Six leads rise from a spindle motor and must turn toward a plug at the rear. Design the hood that houses them, to IP54. Datum: middle of its sole, under the plug face.

- **Plug:** axis 19 mm up. It slides 5 mm over a lozenge 37.7 × 23 mm and seals on a 1 mm cord ring, 3 mm before the face. Its M4 screws, seen from behind: 17.8 mm right, 29.7 mm up, and 17.8 mm left, 8.3 mm up.
- **Contact insert:** 17 × 16 mm; its shoulders bear 4.5 mm behind the face and its tail runs 12 mm further. An M3 screw from above, 8.5 mm back, pulls up its earth block, which must earth the hood. The insert draws out rearward for repair.
- **Plate below:** lead window 22 × 19 mm, centred 17 mm back; M3 screws at ±9.5 mm, 3.5 and 29.5 mm back.

Height available is 51 mm. We make 3,000 a year.

Collar, ears and a deep lead room in one piece would take long milling. At 3,000 a year a die pays, so this is an A380 casting, with 1 to 3° of draft on its walls and a slide that forms the room from below.

Only what must fit is machined: the sole, the seal groove, the screw holes and the insert's tunnel. The tunnel is 17.2 × 16.2 mm, 0.1 mm clear all round, so the insert slides out rearward. Tunnel and screw seat stay free of paint, because the earth block makes its contact there.

The ears are 7 mm thick, which gives the plug's M4 screws 7 mm of thread in aluminium. The shell is 26 mm wide, 33 mm long and 31.7 mm high, with side walls of about 2.5 mm at the sole.

Behind the insert's tail, about 13 mm is left for the leads to turn down. The room is 21 mm wide at the sole but narrows to 12 mm at the back, which leaves metal for the two rear screws. Their M3 holes are blind, so they open no path for dust.

The insert screw's hole does open one. It is 3.4 mm wide and runs through the roof into the tunnel, and a plain screw head on bare metal is no sure seal, so with the head alone the hood would miss IP54. Once the screw is tight, neutral-cure silicone therefore covers its head and laps 2 mm onto the clean roof all round the counterbore, which closes the hole to dust and water. It must not go under the head: the earth block bears on the tunnel's bare roof only 1.5 mm below, and silicone squeezed down the hole could get between them. For repair it is peeled off, and afterwards renewed.

The part in build123d (millimetres):

```python
"""Connector hood."""

from math import radians, tan
from build123d import *

CLEAR = {3: 3.4, 4: 4.5, 5: 5.5}  # ISO 273 clearance holes
HOOD_W = 26
HOOD_L = 33
HOOD_H = 31.7
HOOD_R = 4.5
HOOD_WALL = 2.5
EAR_T, EAR_X, EAR_Z, EAR_R, SOCKET_Z = 7, 17.8, 10.7, 3.8, 19
COLLAR_L, COLLAR_H, COLLAR_FLAT, COLLAR_ANGLE, COLLAR_R, COLLAR_WALL = 5, 23, 19, 35, 9.5, 1.9
RECESS_DEPTH, TUNNEL_L, TUNNEL_DRAFT, TUNNEL_PLAY, FIXING_Y, FIXING_CBORE = 4.5, 8, 3, 0.1, 8.5, (5.8, 3.1)
GROOVE_AT = -3
GROOVE_W = 1.4
GROOVE_DEPTH = 0.75
MARK_X, MARK_Z, MARK_D = 8.6, 3, 3
HOOD_SCREWS = [(x, y) for x in (-9.5, 9.5) for y in (3.5, 29.5)]
HOOD_DEPTH = 7.5
SOLE_STOCK = 0.8
INSERT_W = 17
INSERT_H = 16
INSERT_R = 1.5
UP = (Align.CENTER, Align.CENTER, Align.MIN)


def slope(degrees):
    return tan(radians(degrees))


def corners(pitch):
    return [(sx * pitch[0] / 2, sy * pitch[1] / 2) for sx, sy in ((1, 1), (-1, 1), (-1, -1), (1, -1))]


def collar_outline(inset=0):
    """The lozenge that the plug goes over."""
    tip = COLLAR_FLAT / 2 + COLLAR_H / 2 / slope(COLLAR_ANGLE)
    flats = corners((COLLAR_FLAT, COLLAR_H))
    with BuildSketch() as outline:
        Polygon((tip, 0), *flats[:2], (-tip, 0), *flats[2:], align=None)
        fillet(outline.vertices().sort_by(lambda v: abs(v.Y))[:2], COLLAR_R)
        fillet(outline.vertices().sort_by(lambda v: abs(v.Y))[-4:], 5)
        if inset:
            offset(amount=-inset)
    return outline.sketch


def hood_plane(depth):
    """Square to the socket's axis, so far behind the flange face, looking at the plug."""
    return Plane((0, depth, SOCKET_Z), x_dir=(1, 0, 0), z_dir=(0, -1, 0))


def insert_outline(play=0):
    with BuildSketch() as outline:
        RectangleRounded(INSERT_W + 2 * play, INSERT_H + 2 * play, INSERT_R + play)
    return outline.sketch


def hood_mouth():
    """The recess round the insert, and the tunnel for its tail as cored."""
    with BuildPart() as mouth:
        extrude(hood_plane(-COLLAR_L) * collar_outline(COLLAR_WALL), amount=-COLLAR_L - RECESS_DEPTH, taper=TUNNEL_DRAFT)
        extrude(hood_plane(RECESS_DEPTH) * insert_outline(-TUNNEL_PLAY), amount=-TUNNEL_L - 1, taper=TUNNEL_DRAFT)
    return mouth.part


def hood_room():
    """The room in which the leads turn down: under the tunnel, behind it, and between the rear screws."""
    wide, high, behind, back = HOOD_W - 2 * HOOD_WALL, HOOD_H - HOOD_WALL - 0.5, RECESS_DEPTH + TUNNEL_L - 1, HOOD_L - 6.5
    with BuildPart() as room:
        for width, start, end, height in ((wide, EAR_T, back, SOCKET_Z - INSERT_H / 2 - HOOD_WALL), (wide, behind, back, high),
                                          (wide - 9, behind + 4, HOOD_L - HOOD_WALL, high)):
            with BuildSketch(Plane.XY.offset(-1)):
                with Locations((0, start)):
                    RectangleRounded(width, end - start, 2.5, align=(Align.CENTER, Align.MIN))
            extrude(amount=height + 1, taper=1.8)
    return room.part


def hood_casting(stock):
    """The hood as die-cast, with stock on its sole."""
    side, top, sole = EAR_X + EAR_R, HOOD_H - SOCKET_Z, -SOCKET_Z - stock
    with BuildPart() as hood:
        with BuildSketch(hood_plane(EAR_T)) as flange:
            Polygon((-side, sole), (HOOD_W / 2, sole), (HOOD_W / 2, -10.5), (side, -5), (side, EAR_Z + EAR_R), (14, EAR_Z + EAR_R),
                    (11, top), (-10, top), (-side, 4), align=None)
            fillet(flange.vertices().sort_by_distance((side, top, 0))[0], EAR_R)
            fillet(flange.vertices().filter_by(lambda v: sole < v.Y < EAR_Z - 1 or v.Y > 0 and v.X < EAR_X - 1), 2)
        extrude(amount=EAR_T, taper=2)
        with BuildSketch(hood_plane(EAR_T)) as shell:
            with Locations((0, sole)):
                Rectangle(HOOD_W, top - sole, align=(Align.CENTER, Align.MIN))
            fillet(shell.vertices().group_by(Axis.Y)[-1], HOOD_R)
        extrude(amount=EAR_T - HOOD_L, taper=1)
        extrude(hood_plane(0) * collar_outline(), amount=COLLAR_L, taper=2)
        add([hood_mouth(), hood_room()], mode=Mode.SUBTRACT)
        with BuildSketch(Plane.XZ):
            with Locations((-MARK_X, MARK_Z), (MARK_X, MARK_Z)):
                Circle(MARK_D / 2)
        extrude(amount=-0.4, taper=10, mode=Mode.SUBTRACT)
    return hood.part


with BuildPart() as hood:
    add(hood_casting(SOLE_STOCK))
    split(bisect_by=Plane.XY)
    with BuildSketch(hood_plane(GROOVE_AT)):
        add(collar_outline(-1))
        add(collar_outline(GROOVE_DEPTH), mode=Mode.SUBTRACT)
    extrude(amount=GROOVE_W / 2, both=True, mode=Mode.SUBTRACT)
    with Locations(hood_plane(0)):
        with Locations((EAR_X, EAR_Z), (-EAR_X, -EAR_Z)):
            Hole(2, EAR_T)
    extrude(hood_plane(RECESS_DEPTH) * insert_outline(TUNNEL_PLAY), amount=-TUNNEL_L - 1, mode=Mode.SUBTRACT)
    with Locations((0, FIXING_Y, HOOD_H)):  # silicone covers the screw's head once it is tight, never under it
        CounterBoreHole(CLEAR[3] / 2, FIXING_CBORE[0] / 2, FIXING_CBORE[1], HOOD_H - SOCKET_Z)
    with Locations(*HOOD_SCREWS):
        Cylinder(1.5, HOOD_DEPTH, align=UP, mode=Mode.SUBTRACT)

result = hood.part
```
